This piece lies on the back of a patient's hand and carries a powered finger trainer. We need 100 a year.

Datum: index knuckle's arc centre; x to the elbow, y to the little finger, z up.
- Hand: it lies under a 3 mm pad, whose top is an arch of 180 mm radius. The crown lies at y -5, is at z -18.5 at x 150 and rises by 1.5° toward the knuckles.
- Four finger brackets, 17 mm wide, swivel at (33.5, 0, -7), (33, 23, -9), (34, 44, -14) and (45, 66, -20), fanned by 0, 3, 9 and 12°, each on a 2 mm spacer. They slide 4 mm and swing 10° each way. Each has an M4 T-nut, 14 mm wide with a 6 mm rib, and a 3 mm stop pin 9 mm ahead.
- Actuator carrier: underside at z -14, M3 screws at (151, 13), (151, 27.5), (141, 44). Two 6 mm wrist tubes leave its rear at y 2.5 and 39.5 and slope down by 7° toward the elbow.
- Thumb bracket: M3 at (90, 1.5) and (108, 1.5), z -13.
- Side plate, at the little finger's side: M3 at (88.3, 64.1) and (115.7, 58.3), z -23.5, in an upright face turned 12° toward the elbow.
- Warm plate, 47 x 39 mm, at (110, 28); tapper at (58, 32.5).
- Palm strap, 15 mm.

Each drive forces bracket and carrier apart with 66 N, about 23 mm above datum at x 50.

The shape follows a hand and carries seats at several odd angles. At 100 a year that means PA12 sintered from powder, with no mould.

The floor is a 3 mm arch. The drives bend it open, so a rib 4 mm wide runs under each one from carrier to knuckle. At x 50 the thrust passes 36 mm above the section's centre. 66 N x 36 mm = 2.4 N m, which gives about 22 MPa in a rib with 22 mm of floor.

Each bracket has a flat seat, 31 x 20 mm. Below it a 3 mm web is gripped by the T-nut. The slot for the nut's rib is 6.3 mm wide and runs on forward, so that its sides also stop the 3 mm pin at about 10° of swing.

Screws go into metal inserts. The carrier's three holes and the thumb bracket's two run right through, and the pad covers them.

The palm strap is held by a slotted lug at the little finger's side and goes over a 3 mm wall beside the index finger.

The part in CadQuery (millimetres):

```python
"""Hand base."""

import math
import cadquery as cq

WRIST_DROP = 7
FINGERS = {
    "index": ((33.5, 0, -7), 0),
    "middle": ((33, 23, -9), 3),
    "ring": ((34, 44, -14), 9),
    "little": ((45, 66, -20), 12),
}
KNUCKLE_AT = (12, -25)  # the joint's centre, to which each housing is set
KNUCKLE_R = 10
SWIVEL_X = 33.5
BRACKET_SOLE = -7
BRACKET_W = 17
T_NUT_L = 11
T_NUT_W = 14
T_NUT_RIB = 6
T_NUT_PLAY = 0.3
SEAT_WEB = 3
LENGTH_SET, SPACER_T = 4, 2  # a finger's housing is set to the wearer's knuckle: 4 each way along its slot, and 2 up or down by a spacer more or less, with a screw to suit
STOP_PIN_AT = 9
STOP_PIN_D = 3
ARCH_R, ARCH_Y, ARCH_TOP, BASE_T, FOAM_T = 180, -5, -18.5, 3, 3
ARCH_HEEL, ARCH_RISE = 150, 1.5  # the arch rises with the back of the hand, from the wrist to the knuckles
BASE_OUTLINE = ((20, -10), (119, -10), (126, -7), (157, -6), (161, 55), (126, 56), (78, 66), (52, 76), (33, 79), (22, 52))
BASE_RIBS = (  # from, to, top: they carry the actuators' thrust from the carrier to the knuckles
    ((33, 11.5), (140, 12), -5.5), ((44, 23), (140, 21), -6), ((44, 44), (140, 39), -7), ((50, 62), (149, 52), -11), ((47, -2), (72, 11), -5.5), ((87, 12), (87, 58), -12),
)
RIB_W, BRACKET_ROOM, SEAT_X, SEAT_L, SEAT_W = 4, 0.7, -1.5, 31, 20
KNUCKLE_ROOM, INSERT_D, INSERT_HOLE = 1, 4, 7
STRAP_WALL_AT, STRAP_WALL_L, STRAP_WALL_T, STRAP_WALL_H = (28.5, -15, -9), 31, 3, 16.5  # beside the index finger's seat; the palm strap goes up behind it and over its top
WALL_WINDOW_AT, WALL_WINDOW, WALL_DIMPLE_AT, WALL_DIMPLE = (-7, -10.5), (7, 7), (0, -12), (3.5, 0.8)
PALM_STRAP_W = 15
PALM_SLOT_W, PALM_SLOT_X, PALM_BAR, LUG_AT, LUG_ANGLE, LUG_L, LUG_OUT, LUG_T = 1.8, 31, 5, (64, 74), -21, 23, 8, 4.5
WARM_AT, WARM_L, WARM_W, WARM_T, WARM_CORNER, WARM_CLEAR = (110, 28), 47, 39, 1, 4, 0.5  # the plate that warms the back of the hand
HEATER_L, HEATER_W, HEATER_T = 40, 32, 0.3
CUTOUT_SIZE, CUTOUT_SUNK = (16, 7, 3.5), 4
FLANGE_AT = (100, -1.5, -13)
FLANGE_L = 38
FLANGE_W = 17
FLANGE_SCREWS = ((-10, 3), (8, 3))
FLANGE_SLIDE = 4
CARRIER_TOP = -4.5
CARRIER_T = 9.5
CARRIER_OUTLINE = ((132, -6), (155, -6), (155, 45), (163, 48), (163, 57), (145, 57), (134, 46), (132, 24))  # both tubes' sockets open in its straight rear face
CARRIER_SCREWS = ((151, 13), (151, 27.5), (141, 44))
CARRIER_CORNER = 3
SIDE_AT = (102, 61.2)
SIDE_ANGLE = -12
SIDE_L = 50
SIDE_TOP = -20
SIDE_SCREWS = (-14, 14)
SIDE_SCREW_Z = -23.5
APPLICATOR_AT = (58, 32.5, -13)
APPLICATOR_BOSS = 18
APPLICATOR_BOSS_L = 4
APPLICATOR_HOLE = 8.7
SOLENOID_D = 13
BRACE_AT, BRACE_Y, BRACE_Z, BRACE_START = (148, 21, -8.6), 18.5, 32, -2
TUBE_D = 6
TUBE_L = 27


def pos(x, y, z=0):
    return cq.Location((x, y, z))


def rot(x, y, z):
    """Turns about x, then the turned y, then the turned z."""
    origin = (0, 0, 0)
    return cq.Location(origin, (1, 0, 0), x) * cq.Location(origin, (0, 1, 0), y) * cq.Location(origin, (0, 0, 1), z)


def on(place):
    """A workplane at a place."""
    return cq.Workplane(cq.Plane(place))


def swivel_place(name):
    """A finger's knuckle bracket on the base."""
    at, spread = FINGERS[name]
    return pos(*at) * rot(0, 0, -spread)


FOREARM = pos(*BRACE_AT) * rot(0, WRIST_DROP, 0) * pos(0, 0, -BRACE_Z)  # from the hand
SIDE_VIEW = pos(-SWIVEL_X, 0, -BRACKET_SOLE) * rot(90, 0, 0)  # a digit's, from its swivel
ARCH = pos(ARCH_HEEL, 0, ARCH_TOP) * rot(0, ARCH_RISE, 0) * pos(-ARCH_HEEL, 0, -ARCH_TOP)
SIDE = pos(*SIDE_AT) * rot(0, 0, SIDE_ANGLE)


def pad_angle(y):
    """The pad's plan is its flat blank: how far round the arch a place on it comes to lie, in radians."""
    return (y - ARCH_Y) / (ARCH_R - FOAM_T / 2)


def under_arch(x, y):
    """A place on the pad's face against the skin, z toward the base."""
    return pos(x, ARCH_Y, ARCH_TOP - ARCH_R) * rot(-math.degrees(pad_angle(y)), 0, 0) * pos(0, 0, ARCH_R - FOAM_T)


WARM = ARCH * under_arch(*WARM_AT)
CUTOUT_SEAT = WARM * pos(0, 0, WARM_T + HEATER_T)
LUG = ARCH * under_arch(*LUG_AT) * rot(0, 0, LUG_ANGLE) * pos(0, 0, FOAM_T)  # for the palm strap; y points off the base's edge
LUG_SLOT = LUG_OUT - PALM_BAR - PALM_SLOT_W / 2
SOLENOID_CUTOUT = pos(*APPLICATOR_AT) * pos(SOLENOID_D / 2, 0, CUTOUT_SIZE[0] / 2 - CUTOUT_SUNK) * rot(0, 90, 0)  # it stands in a pocket of the boss, against the coil


def arch(radius):
    """A cylinder that lies along the hand, concentric with the base's underside."""
    return on(ARCH * pos(0, ARCH_Y, ARCH_TOP - ARCH_R) * rot(0, 90, 0)).circle(radius).extrude(200)


def rounded_plan(corners, radius, top, depth):
    return cq.Workplane("XY", origin=(0, 0, top)).polyline(corners).close().extrude(-depth).edges("|Z").fillet(radius)


def rounded_rect(length, width, radius):
    return cq.Sketch().rect(length, width).vertices().fillet(radius).reset()


def base_inserts():
    """Place of each M3 insert in the base: carrier, thumb bracket, side plate."""
    return ([pos(x, y, CARRIER_TOP - CARRIER_T) for x, y in CARRIER_SCREWS]
            + [pos(*FLANGE_AT) * pos(x, y) for x, y in FLANGE_SCREWS] + [SIDE * pos(x, 0, SIDE_SCREW_Z) * rot(-90, 0, 0) for x in SIDE_SCREWS])


def brace_socket(side):
    """The inner end of a wrist tube's socket in the carrier, with z along the tube."""
    return FOREARM * pos(BRACE_START, side * BRACE_Y, BRACE_Z) * rot(0, 90, 0)


deep = 40
plan = rounded_plan(BASE_OUTLINE, 4, 0, 2 * deep)
carrier = rounded_plan(CARRIER_OUTLINE, CARRIER_CORNER, CARRIER_TOP - CARRIER_T, deep)
plinth = plan.intersect(carrier)
carrier_room = carrier.faces(">Z").wires().toPending().offset2D(0.4).extrude(CARRIER_T, combine=False)
seats = [swivel_place(name) * pos(0, 0, -SPACER_T) for name in FINGERS]
wall = cq.Workplane("XZ", origin=STRAP_WALL_AT)

base = plan.intersect(arch(ARCH_R + BASE_T))
for start, end, top in BASE_RIBS:
    middle = ((start[0] + end[0]) / 2, (start[1] + end[1]) / 2)
    angle = math.degrees(math.atan2(end[1] - start[1], end[0] - start[0]))
    base = base.union(
        cq.Workplane("XY", origin=(0, 0, top)).pushPoints([middle]).slot2D(math.dist(start, end) + RIB_W, RIB_W, angle).extrude(-deep)
    )
base = base.cut(carrier_room)

# a seat for each knuckle bracket, and room over it
for seat in seats:
    base = base.union(on(seat * pos(SEAT_X, 0)).placeSketch(rounded_rect(SEAT_L, SEAT_W, 4)).extrude(-deep))
bracket_room = BRACKET_W + 2 * BRACKET_ROOM
for seat in seats:
    base = base.cut(on(seat).slot2D(2 * LENGTH_SET + bracket_room, bracket_room).extrude(deep))

base = base.union(plinth)
base = base.union(cq.Workplane("XY", origin=FLANGE_AT).rect(FLANGE_L + FLANGE_SLIDE, FLANGE_W - 1).extrude(-deep))
base = base.union(on(SIDE * pos(0, 0, SIDE_TOP)).moveTo(0, -7 / 2).rect(SIDE_L - 8, 7).extrude(-deep))
base = base.union(
    cq.Workplane("XY", origin=APPLICATOR_AT)
    .moveTo(APPLICATOR_BOSS_L / 2, 0)
    .slot2D(APPLICATOR_BOSS_L + APPLICATOR_BOSS, APPLICATOR_BOSS)
    .extrude(-deep)
)
base = base.union(wall.moveTo(0, -STRAP_WALL_H / 2).rect(STRAP_WALL_L, STRAP_WALL_H).extrude(-2 * STRAP_WALL_T - PALM_SLOT_W))
base = base.cut(arch(ARCH_R))

apron = (
    wall.moveTo(0, -STRAP_WALL_H / 2)
    .rect(STRAP_WALL_L, STRAP_WALL_H)
    .extrude(-STRAP_WALL_T)
    .edges("|Y and <Z")
    .fillet(4)
)
base = base.union(apron)
base = base.cut(
    cq.Workplane("XY", origin=(0, 0, STRAP_WALL_AT[2]))
    .moveTo(PALM_SLOT_X, STRAP_WALL_AT[1] + STRAP_WALL_T + PALM_SLOT_W / 2)
    .slot2D(PALM_STRAP_W + PALM_SLOT_W, PALM_SLOT_W)
    .extrude(-deep)
)
for name in FINGERS:  # room for the wearer's knuckles
    base = base.cut(on(swivel_place(name) * SIDE_VIEW * pos(*KNUCKLE_AT)).sphere(KNUCKLE_R + KNUCKLE_ROOM))
base = base.cut(wall.moveTo(*WALL_WINDOW_AT).rect(*WALL_WINDOW).extrude(-STRAP_WALL_T))
base = base.cut(wall.moveTo(*WALL_DIMPLE_AT).circle(WALL_DIMPLE[0] / 2).extrude(-WALL_DIMPLE[1]))

# a frame holds the warm plate, with air behind its heater
frame = rounded_rect(WARM_L, WARM_W, WARM_CORNER).rect(HEATER_L + 2 * WARM_CLEAR, HEATER_W + 2 * WARM_CLEAR, mode="s")
base = base.union(on(WARM * pos(0, 0, WARM_T)).placeSketch(frame).extrude(FOAM_T - WARM_T / 2))

base = base.union(on(LUG).placeSketch(rounded_rect(LUG_L, 2 * LUG_OUT, 2)).extrude(LUG_T))
base = base.cut(on(LUG).moveTo(0, LUG_SLOT).slot2D(PALM_STRAP_W + PALM_SLOT_W, PALM_SLOT_W).extrude(2 * LUG_T, both=True))

base = base.cut(on(CUTOUT_SEAT).box(CUTOUT_SIZE[0] + 5, CUTOUT_SIZE[1] + 0.6, 4 * BASE_T))
base = base.cut(cq.Workplane("XY", origin=APPLICATOR_AT).circle(APPLICATOR_HOLE / 2).extrude(-deep))
base = base.cut(
    on(SOLENOID_CUTOUT * pos(0, 0, CUTOUT_SIZE[2] / 2)).box(CUTOUT_SIZE[0], CUTOUT_SIZE[1] + 0.2, CUTOUT_SIZE[2] + 0.2)
)

# a slot for the T-nut's rib; its sides stop the spread
slot_end = LENGTH_SET + T_NUT_L / 2 + T_NUT_PLAY
slot_l = 2 * (LENGTH_SET + T_NUT_PLAY) + STOP_PIN_AT + (T_NUT_L + STOP_PIN_D) / 2
for seat in seats:
    base = base.cut(on(seat).moveTo(slot_end - slot_l / 2, 0).rect(slot_l, T_NUT_RIB + T_NUT_PLAY).extrude(-deep))
    base = base.cut(
        on(seat * pos(0, 0, -SEAT_WEB))
        .rect(T_NUT_L + 2 * (LENGTH_SET + T_NUT_PLAY), T_NUT_W + 2 * T_NUT_PLAY)
        .extrude(-deep)
    )

for side in (-1, 1):
    base = base.cut(on(brace_socket(side)).circle(TUBE_D / 2 + 0.4).extrude(TUBE_L))
for place in base_inserts():
    base = base.cut(on(place).circle(INSERT_D / 2).extrude(-INSERT_HOLE))
# these go right through, and the pad covers them
base = base.cut(
    cq.Workplane("XY", origin=(0, 0, CARRIER_TOP)).pushPoints(CARRIER_SCREWS).circle(INSERT_D / 2).extrude(-deep)
)

result = base
```
